- Stands a controller board and a breadboard upright, side by side, on a robot's deck.
- Datum: deck centre, top face; x right as seen from the front, y rear, z up.
- Deck: slots for M3 along y = −20 and y = 10, from x = 24 to 58 and to 60 respectively.
- Controller: 68.6 × 53.3 mm, underside in the plane x = 29, parts facing −x, USB edge up at z = 71.4, front edge at y = −29. Usable 3.2 mm holes at (y, z) = (21.8, 57.4), (16.7, 5.3) and (−11.2, 5.3).
- Breadboard: 82.5 high, 55 wide, 8 thick, with 1 mm of foam on its back. Its holes face +x from the plane x = 62.5, centred on y = −3.5. It has small dovetails on its front edge, 1.3 mm proud and from x = 55.8 to 60.3, and must lift out by hand.
- Plugs push on the breadboard with 5 N, up to 79 mm above the deck.
- Indoor use; 20 a year.

One foot for both boards needs only two deck screws, placed in the open lane between them. The foot is 2 mm thick.

The breadboard drops into two channels, 30 mm deep. They are 8.7 mm wide for 9 mm of board and foam, so the foam is squeezed by 0.3 mm and stops rattle. A push of 5 N at the top plug becomes about 5 × 77 / 30 = 13 N at the channels' upper edge. A groove is there for the dovetails, and the +x side is open so that the holes stay in reach. The groove is 5.5 mm wide, from x = 55.3 to 60.8, which leaves the dovetails 0.5 mm on each side. A groove from x = 55.8 to 60.5 would leave them 0.2 mm on the +x side and nothing on the foam's side, so a print could jam on them.

The controller screws to a 2.6 mm wall. Bosses 3 mm high hold its solder joints off the wall, and bosses behind deepen the screw holes to 8.6 mm. The wall rises to 63 mm only at the rear, where the upper hole is. A rib ties it to the channels.

It is PLA, chosen for stiffness, printed on its foot.

The part in build123d (millimetres):

```python
"""Board stand. One foot for the breadboard's channels and the Uno's wall. The origin is the middle of the upper deck's top."""

from build123d import *

M3_CLEAR = 3.4
PILOT_29 = 2.3
WHEEL_D = 65
AXLE_Z = WHEEL_D / 2
GEARBOX_H = 22.4
SHEET = 3
DECK_GAP = 30
LOWER_Z = AXLE_Z + GEARBOX_H / 2
LOWER_TOP = LOWER_Z + SHEET
UPPER_Z = LOWER_TOP + DECK_GAP
UPPER_TOP = UPPER_Z + SHEET
SLOT_Y = (-30, -20, -10, 0, 10, 20)
UNO_HOLES = [(14, 2.5), (66.1, 7.6), (66.1, 35.5), (15.3, 50.7)]
UNO_AT = (29, 24.3, 151.1)
BREADBOARD, BACKING_T = (82.5, 55, 8), 1
BREADBOARD_X, BREADBOARD_Y = 54.5, -3.5
STAND_X, STAND_Y, STAND_T = (15, 75), (-35, 26.5), 2
CHANNEL_H, CHANNEL_WALL, CHANNEL_PLAY, CHANNEL_GAP = 32, 2, 0.3, (-19, 12)
BACKING_SQUEEZE = 0.3
GUARD_X, GUARD_Y = (19, 43), (-32, -30)
UNO_BOSS, UNO_WALL, UNO_WALL_H = 3, 2.6, 63
STAND_BOLTS = [(43, SLOT_Y[1]), (43, SLOT_Y[4])]
UP = (Align.CENTER, Align.CENTER, Align.MIN)
CUT = Mode.SUBTRACT


def block(xs, ys, zs, mode=Mode.ADD):
    """A box between the given faces, in the part that is being built."""
    with Locations(tuple(sum(span) / 2 for span in (xs, ys, zs))):
        Box(*(abs(b - a) for a, b in (xs, ys, zs)), mode=mode)


def about(size, middle=0):
    return middle - size / 2, middle + size / 2


slot_x = (BREADBOARD_X - BACKING_T + BACKING_SQUEEZE, BREADBOARD_X + BREADBOARD[2])
slot_y = about(BREADBOARD[1] + 2 * CHANNEL_PLAY, BREADBOARD_Y)
wall_x, rear = UNO_AT[0] + UNO_BOSS, slot_y[1] + CHANNEL_WALL
holes = [(UNO_AT[1] - v, UNO_AT[2] - u - UPPER_TOP) for u, v in UNO_HOLES[:3]]
with BuildPart() as stand:
    block(STAND_X, STAND_Y, (0, STAND_T))
    fillet(stand.edges().filter_by(Axis.Z), 1.5)
    block((slot_x[0] - CHANNEL_WALL, slot_x[1] + CHANNEL_WALL), (slot_y[0] - CHANNEL_WALL - 1, rear), (0, CHANNEL_H))
    block(slot_x, slot_y, (STAND_T, CHANNEL_H), CUT)
    block((slot_x[0] + 1.5, slot_x[1] - 1.7), (slot_y[0] - 1.5, slot_y[0]), (STAND_T, CHANNEL_H), CUT)  # groove for the dovetails, 0.5 clear of them on each side
    block((slot_x[1], STAND_X[1]), (slot_y[0] + 1.8, slot_y[1] - 1.8), (STAND_T, CHANNEL_H), CUT)
    block((slot_x[0] - CHANNEL_WALL, slot_x[0]), CHANNEL_GAP, (STAND_T, CHANNEL_H), CUT)
    with BuildSketch(Plane.XZ.offset(-slot_y[0])):  # lead-in for the foam
        Polygon((slot_x[0], CHANNEL_H - 2), (slot_x[0], CHANNEL_H), (slot_x[0] - 0.8, CHANNEL_H), align=None)
    extrude(amount=slot_y[0] - slot_y[1], mode=CUT)
    with BuildSketch(Plane.YZ.offset(wall_x)):
        Polygon((GUARD_Y[0], 0), (rear, 0), (rear, UNO_WALL_H), (holes[0][0] - 5, UNO_WALL_H), (holes[2][0], CHANNEL_H), (GUARD_Y[0], CHANNEL_H), align=None)
    extrude(amount=UNO_WALL)
    block(GUARD_X, GUARD_Y, (0, CHANNEL_H))
    block((wall_x, slot_x[0]), (slot_y[1], rear), (0, CHANNEL_H))  # rib
    with Locations(*[Pos(wall_x + UNO_WALL, y, z) * Rot(0, 90, 0) for y, z in holes]):
        Cone(4.3, 2.9, UNO_BOSS, align=UP)
    with Locations(*[Pos(wall_x, y, z) * Rot(0, -90, 0) for y, z in holes]):
        Cone(4.3, 2.4, UNO_BOSS, align=UP)
        Cylinder(PILOT_29 / 2, 2 * (UNO_BOSS + UNO_WALL), mode=CUT)
    with Locations(*[(x, y, STAND_T) for x, y in STAND_BOLTS]):
        Hole(M3_CLEAR / 2, STAND_T)

result = stand.part
```
